The vehicle's second emergency stop sits in its far side. Passing stands must not catch it, yet anyone must be able to hit it with a flat hand. Design the recess that holds it.

Datum: the outer face of the shell, at the centre of its opening. The shell is 1.9 mm steel sheet and the opening is 70 mm wide by 58 high. The switch needs a 22.5 mm panel hole and has a 40 mm mushroom head whose top stands 31 mm in front of its panel. It is released by twisting. The head may stand at most 5 mm proud of the shell. Behind the panel the switch takes 40 mm, and there is room for it.

Indoor use, painted with the shell. One per vehicle, 60 a year.

With the head 31 mm tall and 5 mm allowed outside, the panel has to lie at least 26 mm back. I set it at 28, so the head stands 3 mm proud: a flat hand meets it first, and little is left to catch. Whether the hand then pushes it far enough to trip is to be tested.

The recess is an open box of 1.9 mm DC01, laser-cut and folded, with its corners welded. The sheet matches the shell's, so the two weld together easily and take the same paint. That paint is orange, though, and the background of a red emergency stop must be yellow (ISO 13850). So the panel and the inside of the four walls get a yellow coat over the orange before the switch goes in. For that the orange in the recess is rubbed down, so that the yellow holds, and the shell's face round the opening is masked. It is a second paint job on each vehicle, but a small one, sprayed by hand. A drawn cup would need a tool that 60 a year cannot repay.

Inside it measures 70 x 58 mm, flush with the opening. That leaves 15 mm beside the head for the fingers that twist it, and 9 mm above and below. The walls rise 26.1 mm from the panel and end against the shell's back. The only hole is the 22.5 mm one in the middle.

CAD program (CadQuery, mm):

```python
"""Far stop pocket. The origin is on the panel's front, 28 mm behind the shell's outer face, at the centre of the opening; +z points out of the vehicle and +y up."""

import cadquery as cq

SHEET = 1.9
PANEL_H = 58
STOP_DEEP = 28
FAR_STOP_W = 70
FOOT = (True, True, False)


def bent_strip(length, width, top, t, r):
    """A strip t thick along x, width inside between its upturned sides, with bends of inner radius r."""
    outside = (
        cq.Workplane("XY", origin=(0, 0, -t))
        .box(length, width + 2 * t, top + t, centered=FOOT)
        .edges("|X and <Z")
        .fillet(r + t)
    )
    inside = cq.Workplane("XY").box(length, width, top, centered=FOOT).edges("|X and <Z").fillet(r)
    return outside.cut(inside)


def folded_box(w, h, deep):
    """An open box of sheet, w x h inside at its mouth, with walls deep. Its floor lies under z = 0."""
    t = SHEET
    box = bent_strip(w - 2 * t, h, deep, t, t)
    knee = bent_strip(h - 2 * t, w, t + 1, t, t).rotate((0, 0, 0), (0, 0, 1), 90)
    # side walls, 0.2 short of the others
    sides = (
        cq.Workplane("XY", origin=(0, 0, t))
        .pushPoints([(-(w + t) / 2, 0), ((w + t) / 2, 0)])
        .rect(t, h - 2 * 0.2)
        .extrude(deep - t)
    )
    # ears of the other two close the corners
    ears = (
        cq.Workplane("XY", origin=(0, 0, t))
        .pushPoints([(0, -(h + t) / 2), (0, (h + t) / 2)])
        .rect(w, t)
        .extrude(deep - t)
    )
    return box.union(knee).union(sides).union(ears)


def make_far_stop_pocket():  # painted with the shell, then yellow inside, as the stop's background
    pocket = folded_box(FAR_STOP_W, PANEL_H, STOP_DEEP - SHEET)
    hole = cq.Workplane("XY", origin=(0, 0, -SHEET)).circle(22.5 / 2).extrude(SHEET)
    return pocket.cut(hole)


result = make_far_stop_pocket()
```
